- First reduction of a disc drive, 30 to 1, in a closed greased case.
- Datum: axis and lower end of a sintered bronze pinion with 13 teeth of module 0.6, 9.4 mm over the tips and 13.5 mm long. The wheel sits on it and turns with it.
- Worm: two-start, normal module 0.6, pitch diameter 6.6, lead angle 10.5°. Its axis crosses 21.6 mm from the pinion's, at height 10.5.
- The pinion meshes with a larger gear whose top is at height 7.5 and can rise 0.6 mm under load.
- The case is 40.6 mm across here; its lid's boss begins at 13.8.
- Tooth force: 11 N running, 20 N in a stall.
- 100,000 a year; no adjustment at assembly.

Two starts and 30 to 1 make 60 teeth, 37.8 mm over the tips. Acetal runs well on a greased worm and is moulded straight round the upper part of the pinion's teeth, which then serve as the key.

Moulded teeth would carry the blank's shrinkage and runout into the mesh. So the blank is moulded plain and hobbed on the pinion's own bore. The teeth are straight helical, not throated, so the wheel's height needn't be set exactly.

It is 5 mm wide, from height 8.5 to 13.5. That leaves 1 mm over the larger gear, more than its 0.6 mm of rise. In a stall the tooth root sees 20 / (5 x 0.6 x 0.42) = 16 MPa. A ring-shaped hollow in the top leaves hub and web about 2 mm thick, and the rim too once its teeth are cut. As moulded, the plain rim is 3.4 mm thick and shrinks more than they do, but the teeth are hobbed after that.

CAD program (FreeCAD, mm):

```python
"""Worm wheel. The pinion's lower end is at z = 24.5."""

import math
import FreeCAD as App
import Part
from FreeCAD import Vector

MODULE, PRESSURE_ANGLE, BACKLASH, SHIFT = 0.6, 20, 0.12, 0.35
STARTS = 2
WORM_TEETH = 60
PINION_TEETH = 13
WORM_PITCH_D = 6.6
STEP_Z = 33
CLUSTER_TOP_Z = 38
HELIX = math.degrees(math.asin(STARTS * MODULE / WORM_PITCH_D))
WORM_MODULE = MODULE / math.cos(math.radians(HELIX))  # along the worm, and round its wheel
WORM_WHEEL_R = WORM_MODULE * WORM_TEETH / 2
TWIST = math.degrees(math.tan(math.radians(HELIX)) / WORM_WHEEL_R)  # of the worm wheel's teeth, for each mm of height


def lean(height, angle):
    return abs(height) * math.tan(math.radians(angle))


def polar(r, angle, z):
    return Vector(r * math.cos(math.radians(angle)), r * math.sin(math.radians(angle)), z)


def gear_outline(teeth, z, shift=0, module=MODULE):
    """Involute teeth, the first along +x."""
    pitch = module * teeth / 2
    base, tip, root = pitch * math.cos(math.radians(PRESSURE_ANGLE)), pitch + (1 + shift) * MODULE, pitch - (1.25 - shift) * MODULE
    thick = (math.pi * module - BACKLASH) / 2 + 2 * shift * lean(MODULE, PRESSURE_ANGLE)
    involute = lambda r: math.tan(math.acos(base / r)) - math.acos(base / r)
    half = lambda r: math.degrees(thick / 2 / pitch + involute(pitch) - involute(max(r, base)))
    start = max(root, base)
    flank = [start, (start + tip) / 2, tip]
    edges = []
    for k in range(teeth):
        a, step = 360 * k / teeth, 360 / teeth
        if start > root:
            edges.append(Part.makeLine(polar(root, a - half(root), z), polar(start, a - half(start), z)))
        edges.append(Part.Arc(*[polar(r, a - half(r), z) for r in flank]).toShape())
        edges.append(Part.makeLine(polar(tip, a - half(tip), z), polar(tip, a + half(tip), z)))
        edges.append(Part.Arc(*[polar(r, a + half(r), z) for r in reversed(flank)]).toShape())
        if start > root:
            edges.append(Part.makeLine(polar(start, a + half(start), z), polar(root, a + half(root), z)))
        edges.append(Part.Arc(polar(root, a + half(root), z), polar(root - 0.06, a + step / 2, z), polar(root, a + step - half(root), z)).toShape())
    return Part.Wire(edges)


def worm_wheel_hollows():
    hub, rim = MODULE * PINION_TEETH / 2 + 2.8, WORM_WHEEL_R - 2.8
    points = [(hub + 0.2, STEP_Z + 2.2), (rim - 0.2, STEP_Z + 2.2), (rim, CLUSTER_TOP_Z), (hub, CLUSTER_TOP_Z)]
    profile = Part.makePolygon([Vector(r, 0, z) for r, z in points + points[:1]])
    groove = Part.Face(profile).revolve(Vector(0, 0, 0), Vector(0, 0, 1), 360)
    pinion = Part.Face(gear_outline(PINION_TEETH, STEP_Z, SHIFT)).extrude(Vector(0, 0, CLUSTER_TOP_Z - STEP_Z))
    return [groove, pinion]


width = CLUSTER_TOP_Z - STEP_Z
spine = Part.Wire([Part.makeLine(Vector(0, 0, STEP_Z), Vector(0, 0, CLUSTER_TOP_Z))])
helix = Part.makeHelix(360 / TWIST, width, 1)
helix.translate(Vector(0, 0, STEP_Z))

sweep = Part.BRepOffsetAPI.MakePipeShell(spine)
sweep.setAuxiliarySpine(helix, True, 0)
sweep.add(gear_outline(WORM_TEETH, STEP_Z, module=WORM_MODULE))
sweep.build()
sweep.makeSolid()
wheel = sweep.shape()

result = wheel.cut(worm_wheel_hollows())
Part.show(result)
```
